When a weighted arm on our rowing machine comes back, it lands on a rubber block. The block sits on a steel tube of the frame and meets another steel tube on the arm. Both tubes show a face 100 mm wide with 6 mm corner radii; the frame's wall is 2.5 mm, the arm's 3 mm. Neither can take the blow on its bare face.

Design one part that serves on both faces. The rubber is 130 mm long along the tube and 80 mm wide. Two M12 bolts, 70 mm apart on the centre line, go through the rubber, your part and the frame tube. There are no bolts on the arm.

Resting with full plates, the arm presses with 2.9 kN. Allow 6 kN when it is let go. With two arms and two faces each, that makes 1,200 a year.

What has to be kept from bending is the middle of a thin wall. Taken as a strip between the tube's side walls, 6 kN over the rubber's area would bend a bare 2.5 mm wall at more than 600 MPa. In 6 mm plate the same sum gives about 110 MPa, well inside S235.

The plate is 140 × 88 mm. The 88 mm covers the flat of the tube's face and ends where the corner radii begin, close to the side walls that carry the load, and leaves room for a weld. The rubber stays at least 4 mm inside every edge, so no edge cuts into it.

Two 13 mm holes at 70 mm pass the bolts on the frame. On the arm the same holes take plug welds, which hold the plate's middle down, so one laser-cut part does both jobs. It is powder-coated with its weldment.

The model, in FreeCAD:

```python
"""Stop plate. Spreads the stop's load to the tube's side walls; on the arm, its holes take plug welds."""

import FreeCAD as App
import Part
from FreeCAD import Vector

TUBE_W = 100
TUBE_R = 6
PLATE_T = 6
BOLT_HOLE = 13
STOP_PLATE = (140, TUBE_W - 2 * TUBE_R)
STOP_PITCH = 70


def pair(pitch):
    return -pitch / 2, pitch / 2


length, width = STOP_PLATE
plate = Part.makeBox(length, width, PLATE_T, Vector(-length / 2, -width / 2, 0))
upright = [e for e in plate.Edges if abs(e.tangentAt(e.FirstParameter).z) > 0.99]
plate = plate.makeFillet(5, upright)

holes = [Part.makeCylinder(BOLT_HOLE / 2, PLATE_T + 2, Vector(d, 0, -1)) for d in pair(STOP_PITCH)]
result = plate.cut(holes)
Part.show(result)
```
